Steel canisters of 50 mm diameter and about 1 kg, three precursor bottles and an ozone filter, stand upright in each machine, and their gas joints shouldn't carry the weight. This part is the fixed rear half of the clamp round each one. From the canister's axis, a post of 16 stands 35 behind and meets the part from below with an M6 stud 10 long; the removable front half closes on it with two M5 × 25 screws, 36.5 to each side, whose heads bear 14 in front of the axis. The air is extracted room air, bottles are changed by hand from the front, and 160 are needed a year.

Changing a bottle from the front means the screws must bite into this half, so it carries the threads and the front half comes away. I mill it from 6061-T6 flat bar, 15 thick, and anodise it.

The bore is 50, the canister's own size, and the split face stands 0.5 back from the axis. The halves therefore never touch and the screws always grip.

Ears reach out to 42 and are 13.5 deep. An M5 × 25 screw starting 14 in front ends 11 behind the axis, which gives 10.5 of thread, two diameters.

From the ears the outline tapers to a nose 16 wide, as wide as the post, where an M6 hole is tapped right through. The stud fills 10 of its 15. Between that hole and the bore 7 of metal remain. The nose's corners are rounded to 4.5.

The part in build123d (millimetres):

```python
"""Bottle cradle."""

from build123d import *

UP, DOWN, RIGHT, LEFT, BACK, FRONT = (Vector(v) for v in ((0, 0, 1), (0, 0, -1), (1, 0, 0), (-1, 0, 0), (0, 1, 0), (0, -1, 0)))
SIDES = (-1, 1)
CLEAR = {3: 3.4, 4: 4.5, 5: 5.5, 6: 6.6, 8: 9}  # clearance holes
BOTTLE_D = 50
POCKET_CORNER = 4.5
STAND_D = 16
CRADLE_W = 84
CRADLE_T = 15
CRADLE_EAR = 14
CRADLE_POST = 35
CRADLE_HOLES = 73


def facing(point, way):
    """A place whose z looks along way; if that is level, its y is up."""
    return Plane(origin=point, x_dir=UP.cross(way) if abs(way.Z) < 0.5 else RIGHT, z_dir=way).location


def raised(spots, z):
    return [spot * Pos(0, 0, z) for spot in spots]


HERE = [Location()]
JAW_SCREWS = [facing((i * CRADLE_HOLES / 2, -CRADLE_EAR, CRADLE_T / 2), FRONT) for i in SIDES]


def rod(d, low, high, at=HERE, mode=Mode.ADD):
    with Locations(*raised(at, (low + high) / 2)):
        Cylinder(d / 2, abs(high - low), mode=mode)


def bore(d, low, high, at=HERE):
    rod(d, low, high, at, Mode.SUBTRACT)


side = 1
reach = CRADLE_POST + STAND_D / 2
nose = STAND_D / 2

flank = [(CRADLE_W / 2, 0.5), (CRADLE_W / 2, CRADLE_EAR), *[(CRADLE_HOLES / 2 - 6.5, CRADLE_EAR)] * (side < 0), (nose, reach)]
with BuildPart() as half:
    with BuildSketch() as outline:
        Polygon(*((side * x, side * y) for x, y in flank), *((-side * x, side * y) for x, y in reversed(flank)), align=None)
        fillet(outline.vertices().filter_by(lambda corner: abs(corner.X) < CRADLE_W / 2), POCKET_CORNER)
        Circle(BOTTLE_D / 2, mode=Mode.SUBTRACT)
    extrude(amount=CRADLE_T)
    if side < 0:
        bore(CLEAR[5], -CRADLE_EAR, 0, JAW_SCREWS)
    else:
        bore(5, -CRADLE_EAR - 14, 0, JAW_SCREWS)
        bore(6, 0, CRADLE_T, [Pos(0, CRADLE_POST)])

result = half.part
```
